A balance's stand is clamped together by one M5 rod, and this part takes the rod's pull under the base. The rod stands in the middle of an opening in the base's underside. Take the rod's axis and that underside as datum.

The opening is 46.6 mm wide along y, with flat metal beyond it to 40 mm from the axis on both sides. Two ribs limit the part to 25 mm along x. Nothing may stand above the underside, where a sliding platform comes down. The bench is 12 mm below it. The rod ends 10 mm below it and carries a washer 10 mm across and 1 mm thick and a nut 4.7 mm high, tightened to a pull of 2500 N. Dry rooms; 20,000 a year.

The load is a pull at the middle of a 46.6 mm span: 2500 x 46.6 / 4 = 29 N·m. A flat 2.5 mm strip, 24 mm wide with the rod's hole in it, would see about 1500 MPa and fold.

So I turn the edges down into a channel 24 mm wide and 10 mm deep. At the hole its stress falls to about 280 MPa, under the 355 MPa yield of S355 steel. The flanges end 2 mm above the bench.

At 60 mm long it bears on 6.7 mm of the base at each end. The 2.5 mm web leaves the rod enough thread for washer and nut, and the hole is 5.5 mm for easy entry. A progressive die pierces, notches, folds and parts it; the inside bend radius equals the thickness. Zinc plating keeps off rust.

The part in FreeCAD (millimetres):

```python
"""Rod bridge."""

import FreeCAD as App
import Part
from FreeCAD import Vector

BRIDGE_L, BRIDGE_W, BRIDGE_H, BRIDGE_T, BRIDGE_HOLE = 60, 24, 10, 2.5, 5.5


def rounded_block(width, height, radius):
    """A block standing on the bridge's feet, with its long top edges rounded."""
    block = Part.makeBox(
        width, BRIDGE_L, height, Vector(-width / 2, -BRIDGE_L / 2, -BRIDGE_H)
    )
    top = height - BRIDGE_H
    long_top_edges = [
        e
        for e in block.Edges
        if abs(e.CenterOfMass.z - top) < 0.01
        and abs(abs(e.CenterOfMass.x) - width / 2) < 0.01
    ]
    return block.makeFillet(radius, long_top_edges)


# The inside bend radius equals the sheet thickness
outside = rounded_block(BRIDGE_W, BRIDGE_H, 2 * BRIDGE_T)
inside = rounded_block(BRIDGE_W - 2 * BRIDGE_T, BRIDGE_H - BRIDGE_T, BRIDGE_T)

hole = Part.makeCylinder(BRIDGE_HOLE / 2, 2 * BRIDGE_H, Vector(0, 0, -BRIDGE_H))
bridge = outside.cut(inside).cut(hole)

result = bridge
Part.show(result)
```
